Where a lift-out spray tank plugs into a drone, something must seal the tank's outlet to a fixed seat, against pesticide at up to 0.1 bar. The seat is an upright bore, 28 mm across and 27 mm deep, with a rim 35 mm across; the rim is the datum. A smooth round nose, 14 mm across, comes down from above, and in place its full diameter reaches 23 mm below the rim. A wider shoulder on it stops 3 mm above the rim. The tank is located elsewhere, so the nose may stand up to 3 mm off centre in any direction, and the joint must stay tight while the tank jumps by up to 14 mm. It is coupled several times an hour in season. 3,000 a year.

A plain O-ring would have to locate the tank as well, and 3 mm off centre it would leak. So the sealing lip hangs free. I press the part in FKM for its resistance to pesticides and solvents.

An outer sleeve, 2 mm thick and 0.25 mm oversize in radius, grips the seat's bore. A 1.5 mm flange rests on the rim, under the nose's shoulder. From the flange a funnel about 1.4 mm thick leads down to the lip. The funnel guides a misplaced nose in, then bends to follow it. About 2.7 mm is left between the stretched lip and the sleeve, so at 3 mm off centre the two touch and the rubber gives a little.

The lip's bore is 12.8 mm, so it stretches 0.6 mm a side on the 14 mm nose. It lies 6 to 9 mm below the rim. The nose's full diameter reaches 23 mm, so it fills the whole lip for 23 - 9 = 14 mm of lift. A lip 3 mm lower would be filled for only 11 mm, and at 14 mm the nose would end level with its upper edge, where no sure seal is left. With the lip so high, the funnel hangs from the flange itself, which leaves it 5.9 mm of length to bend in. Its mouth is 20.7 mm across; a nose 3 mm off centre needs 14 + 2 x 3 = 20 mm.

A lip only 1 mm high, 8 to 9 mm below the rim, would also last for 14 mm of lift. But it would leave only a third of the stretched rubber, 2.5 of 7.5 mm2, to hold the lip closed round a nose that stands off centre, against the pull of the funnel. I have no figure for that pull, so even with the full lip a sample must first be tried for leaks at 0.1 bar, with the nose 3 mm off centre and lifted by up to 14 mm.

The sleeve's grip alone would not hold the boot down safely. The lip, 2.5 by 3 mm and stretched by 8%, grips the nose about as hard as the sleeve, squeezed by only 2%, grips the bore, so the nose could draw the boot out when the tank is lifted. I therefore have sleeve and flange bonded to the seat, with an adhesive that withstands the pesticides. The rubber is roughened and degreased first, since little sticks to FKM as it leaves the mould. A worn boot has to be cut out, and the bore cleaned, before the next is bonded in.

CAD program (build123d, mm):

```python
"""Coupling boot. Origin on the seat's rim. The lip hangs in a thin funnel and follows the nose 3 each way, since the tank is located elsewhere.
The lip ends 9 below the rim, so that the nose still fills it when lifted by 14. Sleeve and flange are bonded to the seat."""

from build123d import *

NOSE_D = 14
SEAT_D = 35
SEAT_BORE = 28

r, lip, wall = SEAT_BORE / 2 + 0.25, NOSE_D / 2 - 0.6, 2
with BuildPart() as boot:
    with BuildSketch(Plane.XZ):
        Polygon((SEAT_D / 2 - 0.5, 0), (SEAT_D / 2 - 0.5, 1.5), (r - wall - 1.9, 1.5), (lip + 1, -5), (lip, -6), (lip, -9), (lip + 2.5, -9), (lip + 2.5, -5.4),
                (r - wall - 1, 0), (r - wall, 0), (r - wall, -12), (r - 0.6, -12), (r, -10.5), (r, 0), align=None)
    revolve(axis=Axis.Z)

result = boot.part
```
